A narrow hospital cart carries a long arm and needs weight close to the floor. This part adds weight and encloses the ballast under the chassis.
- Datum: x forward from the arm's upright axis, y to the left, z up from the floor.
- It hangs under a flat plate at z = 150. M10 screws come down through it at x = −236 and 111, y = ±130, and reach 15 mm below it.
- Ballast fills x −218 to 93, y ±146, down to z = 90; its bolt heads reach z = 80.
- Castors stand at x = 225 and −350, y = ±166. Below z = 85 each sweeps a radius of 98 mm.
- Jacks limit it to y = ±165.
- A kick plate is screwed on from below with two M6 at x = −375, y = ±30.
- At least 20 mm of floor clearance and at least 20 kg.
- 160 a year; wet floors.

The part should be heavy, hollow and low, so I cast it in iron, in sand. It is a tub, open toward the plate and 125 mm deep, which leaves 25 mm over the floor. Walls and floor are 10 mm thick, and the whole weighs about 27 kg.

The castors decide the plan. A block 328 mm wide fills the space between the front and rear wheels, and a spine 132 mm wide at the rim runs on between each pair. The 2° of draft that lets the pattern out also narrows the spine downward, to about 127 mm where the wheels sweep 136 mm apart. That leaves 4 mm a side. A spine 140 mm wide would leave only 0.3 mm, less than a sand casting strays, and a turning castor could jam on it.

Four bosses rise from the floor to the rim, in the corners that the ballast leaves free. They are tapped M10, 20 mm deep. Straight bosses would tear the sand, so these have 1° of draft, from 26 mm at the rim to 30 mm at the floor, which still clears the ballast by about 4 mm. The kick plate's M6 threads go straight through the 10 mm floor. The outer bottom edge is rounded by 16 mm.

The part in CadQuery (millimetres):

```python
"""Keel. An iron tub round the ballast, drawn rim down: z = 0 is the plate's underside, z runs toward the floor and y to the right."""

import math
import cadquery as cq

CHASSIS_Z = (150, 170)
KEEL_FOOT = 25
KEEL_X = (-250, 125)
KEEL_HALF = 164
KEEL_SPINE = (-415, 270)
KEEL_SPINE_HALF = 66  # the spine leaves the turning castors 4 a side
KEEL_WALL = 10
KEEL_BOLTS = [(x, y) for x in (-236, 111) for y in (-130, 130)]
KICK_PLATE_SCREWS = [(-375, y) for y in (-30, 30)]
PITCH = {10: 1.5}


def revolved(profile):
    """The solid of a profile of (diameter, z) about Z."""
    return cq.Workplane("XZ").polyline([(d / 2, z) for d, z in profile]).close().revolve(360, (0, 0, 0), (0, 1, 0))


def tapped(m, thread):
    """Threads stand at their major diameter; a blind hole ends in the drill's point."""
    d, depth = m - PITCH[m], thread + 3 * PITCH[m]
    return revolved([(0, -0.5), (m, -0.5), (m, thread), (d, thread), (d, depth), (0, depth + 0.3 * d)])


def outline(corners, z=0):
    """A wire through corners (x, y, radius), counter-clockwise."""
    face = cq.Face.makeFromWires(cq.Wire.makePolygon([cq.Vector(x, y, z) for x, y, _ in corners], close=True))
    for x, y, r in corners:
        corner = min(face.Vertices(), key=lambda v: (v.Center() - cq.Vector(x, y, z)).Length)
        face = face.fillet2D(r, [corner])
    return face.outerWire()


def inset(corners, by):
    """The corners of the outline that runs this much inside."""
    pts, out = [cq.Vector(x, y, 0) for x, y, _ in corners], []
    for a, b, c, (_, _, r) in zip(pts[-1:] + pts, pts, pts[1:] + pts[:1], corners):
        u, v = (b - a).normalized(), (c - b).normalized()
        turn = u.cross(v).z
        p = b + (v - u) * (by / turn)
        out.append((p.x, p.y, max(r - math.copysign(1, turn) * by, 0.5)))
    return out


def hump(corners, z, edge, wall=0, draft=4):
    """A drafted block with a round top edge; with wall, the room inside such a shell."""
    lean = math.tan(math.radians(draft))
    foot, top = z[0], z[1] - wall
    block = cq.Solid.makeLoft([outline(inset(corners, wall + (h - z[0]) * lean), h) for h in (foot, top)], True)
    return cq.Workplane(obj=block).faces(">Z").edges().fillet(edge - wall)


KEEL_PLAN = [
    (KEEL_X[0], -KEEL_HALF, 30),
    (KEEL_X[1], -KEEL_HALF, 30),
    (KEEL_X[1], -KEEL_SPINE_HALF, 20),
    (KEEL_SPINE[1], -KEEL_SPINE_HALF, 30),
    (KEEL_SPINE[1], KEEL_SPINE_HALF, 30),
    (KEEL_X[1], KEEL_SPINE_HALF, 20),
    (KEEL_X[1], KEEL_HALF, 30),
    (KEEL_X[0], KEEL_HALF, 30),
    (KEEL_X[0], KEEL_SPINE_HALF, 20),
    (KEEL_SPINE[0], KEEL_SPINE_HALF, 30),
    (KEEL_SPINE[0], -KEEL_SPINE_HALF, 30),
    (KEEL_X[0], -KEEL_SPINE_HALF, 20),
]
KEEL_HOLES = [tapped(10, 20).translate((x, y, 0)) for x, y in KEEL_BOLTS]
KICK_THREADS = (
    cq.Workplane("XY", origin=(0, 0, CHASSIS_Z[0] - KEEL_FOOT + 0.5))
    .pushPoints(KICK_PLATE_SCREWS)
    .circle(6 / 2)
    .extrude(-(KEEL_WALL + 1))
)


def keel_block(wall=0):
    return hump(KEEL_PLAN, (0, CHASSIS_Z[0] - KEEL_FOOT), 16, wall, draft=2)


def keel_room():
    """The bosses left standing in it have 1 degree of draft, and are 26 wide at the rim."""
    high = CHASSIS_Z[0]
    boss = revolved([(0, 0), (26, 0), (26 + 2 * high * math.tan(math.radians(1)), high), (0, high)])
    room = keel_block(KEEL_WALL)
    for x, y in KEEL_BOLTS:
        room = room.cut(boss.translate((x, y, 0)))
    return room


keel = keel_block().cut(keel_room())
for hole in KEEL_HOLES:
    keel = keel.cut(hole)
keel = keel.cut(KICK_THREADS)

result = keel
```
